The operator sets the back pressure of a filter by pinching its return tube with a hand screw. This is the body that holds tube and screw; 60 a year.

Origin on the tube's axis, which runs vertically, 15 mm in front of the bay's back wall. The silicone tube is 8 mm outside with 1.6 mm walls. It must go in sideways from the right without tools, and stay put. The screw comes from the front on the same centre line. Its thread is M10 x 0.75, and its knob's underside is 16 mm from its nose. With the knob down on the body, 3 mm must remain for the tube.

The wall has two 4.5 mm holes, 6.5 mm left and 3.5 mm right of the axis, reached from behind. A side wall stands 26 mm to the left. Allow 50 N of pinching force, and daily wiping with alcohol.

The body is a C open to the right, milled from 16 mm of acetal: 19 mm wide and 30 mm from wall to front.

Flattened, the tube is about half of π x 6.4 plus one wall, or 11.7 mm, so the slot is 12 mm wide. The mouth is only 6.5 mm high. The 8 mm tube is pressed through it, and a 2.5 mm lip then keeps it in.

The anvil lies 4 mm behind the axis and the front face 15 mm before it. The 16 mm screw therefore stops with 3 mm left, and the knob can't crush the tube further.

The front arm is 10 mm thick, which gives the fine thread over 13 turns. The column at the left is 5 mm thick. Its middle lies 8.5 mm from the screw: 50 x 8.5 / (16 x 5²/6) = 6.4 MPa of bending, low for acetal. Two blind pilots in the back take tapping screws through the wall.

The part in build123d (millimetres):

```python
"""Valve body. The tube runs along Z through the origin and lies on the anvil; the back wall is at +Y."""

from build123d import *

CLIP_PILOT = (2.7, 8)
TUBE_D = 8
VALVE_REACH = 15
VALVE_X = (-11, 8)
VALVE_W = 16
VALVE_SLOT, VALVE_MOUTH, VALVE_R, VALVE_SCREWS = (12, 9), 6.5, 2.2, (-6.5, 3.5)  # room for the flattened tube, which slips in from the right
VALVE_THREAD = 10
VALVE_PITCH = 0.75
FORWARD = (0, -1, 0)
REARWARD = (0, 1, 0)
RIGHTWARD = (1, 0, 0)


def facing(at, way, across=None):
    """A place whose Z points that way, and whose X lies as near to across as it can."""
    way = Vector(way).normalized()
    across = Vector(across or (RIGHTWARD if abs(way.X) < 0.95 else REARWARD))
    return Location(Plane(origin=Vector(at), x_dir=across - way * across.dot(way), z_dir=way))


def between(xs, zs, radius=0):
    """A rectangle from one x to another and from one height to another."""
    with BuildSketch() as sketch:
        with Locations((sum(xs) / 2, sum(zs) / 2)):
            Rectangle(xs[1] - xs[0], zs[1] - zs[0])
        if radius:
            fillet(sketch.vertices(), radius)
    return sketch.sketch


VALVE_TOP, VALVE_FEET = facing((0, -VALVE_REACH, 0), FORWARD), [facing((x, VALVE_REACH, 0), REARWARD) for x in VALVE_SCREWS]
VALVE_ARM = VALVE_REACH + TUBE_D / 2 - VALVE_SLOT[1]

(width, height), anvil = VALVE_SLOT, TUBE_D / 2
with BuildPart() as body:
    with BuildSketch() as outline:
        add(between(VALVE_X, (-VALVE_REACH, VALVE_REACH)))
        fillet(outline.vertices().group_by(Axis.Y)[0], VALVE_R)
        add(between((-width / 2, width / 2), (anvil - height, anvil), VALVE_R), mode=Mode.SUBTRACT)
        add(between((0, width), (anvil - height, anvil - height + VALVE_MOUTH)), mode=Mode.SUBTRACT)
        fillet([v for v in outline.vertices() if abs(v.X - VALVE_X[1]) < 0.01 and abs(v.Y) < height], 1.2)
    extrude(amount=VALVE_W / 2, both=True)
    with Locations(VALVE_TOP):
        Hole(VALVE_THREAD / 2, VALVE_ARM + 2 * VALVE_PITCH)  # M10 x 0.75
    with Locations(*VALVE_FEET):
        Hole(CLIP_PILOT[0] / 2, CLIP_PILOT[1])

result = body.part
```
